We need the stub that a small walker wheel turns on. The wheel is bought: 76 mm diameter, 22 mm wide, with a plain 10 mm bore in a plastic hub. It hangs on one side of a 12 mm square aluminium slide.

Measure outward from the slide's face. A rubber leg foot beside the slide reaches out to 13 mm, and the wheel must pass it without rubbing. An M6 screw runs through everything and clamps the stub to the slide, with a 12 mm washer at the outer end. The wheel must still spin freely when the screw is tight. It carries up to 70 N at walking pace, on floors that are mopped. Allow for 100 a year.

The screw should clamp metal only, never the wheel. The stub is therefore longer than the wheel needs: a 16 mm collar and then a 22.6 mm journal. The washer tightens against the journal's end, and the 22 mm wheel keeps 0.6 mm of end play.

The collar's length holds the wheel 3 mm clear of the rubber foot. Its 14 mm diameter gives the hub a shoulder about 2 mm high to run against. On the other side the 12 mm washer overlaps the 10 mm bore and keeps the wheel on.

The journal is 9.9 mm, for a free fit in the plastic hub, and the bore is 6.2 mm for the M6 screw. All of it is round on one axis, so it is turned and drilled from bar. Stainless 303 cuts easily and stands up to mop water.

The part in FreeCAD (millimetres):

```python
"""Axle bush."""

import FreeCAD as App
import Part
from FreeCAD import Vector

LEAD_IN = 0.5
WHEEL_W = 22
WHEEL_OUT = 22
WHEEL_BORE = 10
PLUNGER_W = 12
AXLE_COLLAR_D, AXLE_HOLE, AXLE_PLAY = 14, 6.2, 0.3


def half_section(points):
    """The face (radius, z) of a turned shape."""
    corners = [Vector(x, 0, z) for x, z in points]
    return Part.Face(Part.makePolygon(corners + corners[:1]))


def turned(points):
    return half_section(points).revolve(Vector(0, 0, 0), Vector(0, 0, 1), 360)


AXLE_SHOULDER = WHEEL_OUT - PLUNGER_W / 2
AXLE_L = AXLE_SHOULDER + WHEEL_W + 2 * AXLE_PLAY

r, collar, bore, c = (WHEEL_BORE - 0.1) / 2, AXLE_COLLAR_D / 2, AXLE_HOLE / 2, LEAD_IN

result = turned([(bore, 0), (collar - c, 0), (collar, c), (collar, AXLE_SHOULDER), (r, AXLE_SHOULDER), (r, AXLE_L - c), (r - c, AXLE_L), (bore, AXLE_L)])
Part.show(result)
```
